When a fuse blade leaves its jaw under load it draws an arc, and a stack of four of these plates must pull that arc in, split it and cool it. Measured from the fuse's middle, the 6 mm thick blade passes through the stack on its centreline and reaches at most 69 mm out; each plate slides into a pair of plastic grooves, 23.2 mm apart at their floors, that run from an open mouth at 76.5 mm to a blind end at 46.7 mm and narrow from 2.2 mm high at the mouth to 1.5 mm at that end. Plates must hold by themselves until a cover closes the mouth, in a dry indoor enclosure, and 360,000 a year are needed.

The plate has to be magnetic to attract the arc, so it is mild steel DC01, 1.5 mm thick to suit the blind end of the grooves. It is blanked in one stroke, tumbled and zinc plated against rust.

The outline is 23 mm wide and 29.8 mm long, with a notch open towards the fuse. The notch narrows from 11 to 8 mm at its throat, 70 mm out. The blade passes with 1 mm on each side there, and the two legs flank the whole jaw and draw the arc towards the throat. Behind the throat 6.5 mm of steel joins the legs. Corners are rounded to 1 mm.

Two barbs on each edge stand out 0.3 mm. The groove has 0.1 mm of play a side, so they bite 0.2 mm into the plastic. Their sloping side goes in first and their square side resists coming out.

The part in FreeCAD (millimetres):

```python
"""Arc plate. Its legs flank the whole jaw and draw the arc to the throat; its barbs bite into the chute's grooves"""

import FreeCAD as App
import Part
from FreeCAD import Vector

GUARD_Y = (41, 76.5)
PLATE_W, PLATE_T, PLATE_Y, PLATE_NOTCH, THROAT_Y = 23, 1.5, (46.7, GUARD_Y[1]), (11, 8), 70
PLATE_BARB = 0.3
PLATE_BARB_L = 2
PLATE_BARBS = (71, 74.5)
PLATE_R = 1


def symmetric(half):
    """The corners of an outline, from those of its right half going up."""
    return [*half, *[(-x, y) for x, y in reversed(half)]]


def prism(corners):
    """An outline in XY, raised by the plate's thickness."""
    points = [Vector(x, y, 0) for x, y in corners]
    return Part.Face(Part.makePolygon(points + points[:1])).extrude(Vector(0, 0, PLATE_T))


plate = Part.makeBox(PLATE_W, PLATE_Y[1] - PLATE_Y[0], PLATE_T, Vector(-PLATE_W / 2, PLATE_Y[0], 0))
plate = plate.cut(prism(symmetric([(PLATE_NOTCH[0] / 2, PLATE_Y[0]), (PLATE_NOTCH[1] / 2, THROAT_Y)])))
plate = plate.makeFillet(PLATE_R, [e for e in plate.Edges if e.BoundBox.ZLength > PLATE_T / 2])

barbs = [
    prism([(PLATE_W / 2, y - PLATE_BARB_L), (PLATE_W / 2 + PLATE_BARB, y), (PLATE_W / 2, y)])
    for y in PLATE_BARBS
]
barbs += [barb.mirror(Vector(0, 0, 0), Vector(1, 0, 0)) for barb in barbs]

result = plate.fuse(barbs).removeSplitter()
Part.show(result)
```
